When a hydraulic floor jack is let down empty, springs pull its lifting arm home. This pin crosses the arm and gives the springs their hold on both sides. Distances are from the jack's mid-plane and apply to either side.

- Arm: a folded channel of weldable S355 with two 5 mm cheeks, outer faces at 19.5 mm, and an 8 mm hole through both. It has side play and can shift 0.5 mm to either side.
- Springs: two on each side, one inside the other. Their end loops sit next to each other on the pin, of 1.6 mm and 1.25 mm wire, centred at 32.5 mm.
- Pull: up to 136 N per side. The loops swing on the pin as the arm turns through 81 degrees.
- No loop may wander or come off.
- The frame's fixed side plates begin at 40 mm, and the pin moves past them.
- One per jack, 50,000 a year.

The load is small: 136 N at 13 mm from the cheek is 1.8 Nm, or 37 MPa in a 7.9 mm pin. Keeping the loops in place settles the shape.

Each side has a groove 3.2 mm wide and 6.4 mm in diameter, centred at 32.5 mm. The two wires together take 2.85 mm, so both loops lie in it side by side. The pin is 78 mm long, and each end stops 1 mm short of the side plate. That clears the plate even when the arm shifts 0.5 mm towards it. On the other side the gap then grows to 1.5 mm, wider than the thinner wire, so the gap can't be relied on to stop that loop if it jumps its groove. The groove has to hold it: it is 0.75 mm deep, more than half that wire, and the springs stay taut even with the arm down.

The diameter slides into the 8 mm holes, where the pin is welded to the arm. For that reason the steel, 16MnCr5, is left unhardened. The pin is cropped on a header and the grooves are rolled in, with no turning. It is powder coated with the arm.

The model, in CadQuery:

```python
"""Spring pin."""

import cadquery as cq

PLAY = 0.1  # off the pin's diameter, so that it slides into the arm's holes
INSIDE = 40
HOOK_D = 8
HOOK_NECK = 6.4
SPRING_Y, LOOPS_W = 32.5, 3.2  # the middle of each side's two loops, and the width of their groove


def both_ways(half):
    """The outline of a shaft that is alike at both ends, from the half above z = 0."""
    return [(r, -z) for r, z in reversed(half)] + half


HOOK_GROOVE, HOOK_END = (SPRING_Y - LOOPS_W / 2, SPRING_Y + LOOPS_W / 2), INSIDE - 1  # the groove's two edges, and the pin's end, 1 mm short of the side plate
HOOK_OUTLINE = both_ways([((HOOK_D - PLAY) / 2, HOOK_GROOVE[0]), *[(HOOK_NECK / 2, y) for y in HOOK_GROOVE], ((HOOK_D - PLAY) / 2, HOOK_GROOVE[1]), ((HOOK_D - PLAY) / 2, HOOK_END), (0, HOOK_END)])

result = cq.Workplane("XZ").polyline(HOOK_OUTLINE).close().revolve(360, (0, 0, 0), (0, 1, 0))
```
